The body of an underwater propeller motor for a small boat, 100 a year. Along the axis from its front end, it holds a stator of 85 × 36 mm starting at 142 mm, and a 32 × 9 mm bearing whose aft face is at 128 mm and which takes thrust forward. End caps enter both ends, the rear one at 208 mm, with 84.95 mm spigots 22 mm long, which are 86.95 mm over their first 10 mm; each has an O-ring 17 mm in and three M4 screws 7 mm in. On top sits a 200 mm foil strut, with M6 tie rods at 37 and 107 mm and an M16 × 1.5 cable fitting at 72 mm. Below, a skeg has M6 screws at 84 and 118 mm and may push up with 600 N; ahead of it, at 39 mm, a 28 mm zinc anode is held by an M6 screw. Three 4 mm phase leads and a 2.5 mm Hall lead run from the stator forward to the cable fitting. The motor loses about 150 W; the sea is the only coolant.

Heat and alignment decide this piece. Aluminium 6061 carries the 150 W to the water. Over the rear 80 mm of a 95 mm body, at 500 W/m²K, that costs about 13 K. Stator and bearing seats are turned in one chucking, so rotor and stator share an axis.

- **Wall:** 5 mm round the stator, and 3.3 mm under the strut's flat. Ahead of the web the bore narrows to 58 mm, which leaves 17 mm of metal under the strut and 18 mm over the skeg for their threads.
- **Web:** 16 mm thick, with a shoulder ahead of the bearing and drilled ways for the motor's leads.
- **Mouths:** the bore is 1 mm wider a side for the first 11 mm, so the O-rings pass the screw holes uncut. Under the strut's flat that leaves 2.3 mm of wall there.
- **Strut seat:** a flat 45.8 mm above the axis. The tie-rod threads are blind, so they cannot leak.

It is anodised, and a bare spot-faced seat takes a zinc anode.

The part in build123d (millimetres):

```python
"""Pod housing. z runs aft along the axis from the front end, and y points up to the strut. POD_Y and STRUT_Y are measured on the boat; only their difference counts here."""

import math
from collections import namedtuple
from build123d import *

FOIL_PORTS, FOIL_WAY = (35, 105, 150), 70  # screw ports, and the void for the cable, from the leading edge
POD_Y = 2600
POD_D, POD_L, POD_BORE, POD_FLAT, POD_CAVITY = 95, 208, 85.05, 45.8, 58
SPIGOT_L = 22
POD_SCREW_IN = 7
RELIEF, RELIEF_L = 1, 11  # bore and spigot are so much wider a side at the screws, so that the O-rings pass their holes untouched
WEB = (112, 128)
BEARING, BEARING_SEAT = (15, 32, 9), 31.98  # 6002 in an N7 bore
STATOR_Z = 142
LEAD_R, LEAD_D, HALL_WAY = 23.5, 10.8, (55, 4)  # ways through the web for the phases, and for the Hall lead (angle, diameter)
SKEG_SCREW_Z = (84, 118)
POD_ANODE_Z = 39
STRUT_Y = POD_Y + 2
X, Y, Z = Vector(1, 0, 0), Vector(0, 1, 0), Vector(0, 0, 1)


def polar(r, degrees):
    return r * math.cos(math.radians(degrees)), r * math.sin(math.radians(degrees))


def at(x=0.0, y=0.0, z=0.0, up=Z, along=None):
    """A place whose z axis is up, and whose x axis is as near along as it can be."""
    up = Vector(up).normalized()
    along = Vector(along) if along is not None else Y if abs(up.X) > 0.9 else X
    return Location(Plane((x, y, z), along - up * along.dot(up), up))


def lifted(places, height):
    return [place * Pos(0, 0, height) for place in places]


def section(*points):
    """Half the section of a round piece, from (r, z)."""
    return Face(Wire.make_polygon([(r, 0, z) for r, z in points]))


Bore = namedtuple("Bore", "place d depth tap thread pitch sink flat ream", defaults=(0, 0, 0, 0, False, False))
COARSE = {3: 0.5, 4: 0.7, 5: 0.8, 6: 1, 8: 1.25, 10: 1.5}


def plain(places, d, depth, **more):
    return [Bore(place, d, depth, **more) for place in places]


def tapped(places, size, thread, pitch=None):
    pitch = pitch or COARSE[size]
    return [Bore(place, round(size - pitch, 1), thread + 3 * pitch, size, thread, pitch) for place in places]


def cutters(bores, above=2.0):
    """What the holes take out of a piece."""
    out = []
    for b in bores:
        r, mouth = b.d / 2, (b.tap or b.d) / 2
        top = [(b.sink / 2, above), (b.sink / 2, 0), (mouth, mouth - b.sink / 2)] if b.sink else [(mouth, above)]
        step = [(mouth, -b.thread), (r, -b.thread)] if b.tap else []
        out.append(b.place * Solid.revolve(section((0, above), *top, *step, (r, -b.depth), (0, -b.depth - (0 if b.flat else 0.3 * b.d))), 360, Axis.Z))
    return out


ANODE_SEAT = 29  # spot-faced, and left bare
POD_SCREWS = [at(*polar(POD_D / 2, a), z, (*polar(1, a), 0), Z) for z in (POD_SCREW_IN, POD_L - POD_SCREW_IN) for a in (30, 150, 270)]
TIE_RODS = FOIL_PORTS[:2]
STRUT_GLAND = at(0, POD_FLAT, STRUT_Y - POD_Y + FOIL_WAY, Y)
POD_ANODE = at(0, 2.5 - POD_D / 2, POD_ANODE_Z, -Y)
SKEG_HOLES = [at(0, -POD_D / 2, z, -Y) for z in SKEG_SCREW_Z]
TIE_HOLES = [at(0, POD_FLAT, STRUT_Y - POD_Y + s, Y) for s in TIE_RODS]
TIE_THREAD = 10  # blind, short of the cable room
POD_SEAT_HOLES = [*tapped(TIE_HOLES, 6, TIE_THREAD), *tapped([STRUT_GLAND], 16, 21, 1.5), *tapped([POD_ANODE], 6, 8), *tapped(SKEG_HOLES, 6, 11)]
POD_ANODE_SEAT = plain(lifted([POD_ANODE], 2.5), ANODE_SEAT, 2.5, flat=True)
POD_HOLES = [*plain(POD_SCREWS, 4.5, 6, sink=9), *(Bore(at(*polar(LEAD_R, a), WEB[1]), d, WEB[1] - WEB[0] + 2) for a, d in ((90, LEAD_D), HALL_WAY))]


def pod_housing_blank():
    r, bore, seat = POD_D / 2, POD_BORE / 2, BEARING_SEAT / 2
    with BuildPart() as blank:
        mouth = [(bore, RELIEF_L + 3.5), (bore + RELIEF, RELIEF_L + 0.5), (bore + RELIEF, 0.5), (bore + RELIEF + 0.5, 0)]
        revolve(section((r, 0), (r, POD_L), *((x, POD_L - z) for x, z in mouth[::-1]), (bore, STATOR_Z), (bore - 2, STATOR_Z), (bore - 2, WEB[1]), (seat + 0.5, WEB[1]), (seat, WEB[1] - 0.5),
                        (seat, WEB[1] - BEARING[2]), (13, WEB[1] - BEARING[2]), (13, WEB[0]), (POD_CAVITY / 2, WEB[0]), (POD_CAVITY / 2, SPIGOT_L + 1), (bore, SPIGOT_L + 1), *mouth), Axis.Z)
    return blank.part


with BuildPart() as housing:
    add(pod_housing_blank())
    split(bisect_by=Plane.XZ.offset(-POD_FLAT))  # the strut's seat
    add(cutters(POD_SEAT_HOLES + POD_HOLES + POD_ANODE_SEAT), mode=Mode.SUBTRACT)

result = housing.part
```
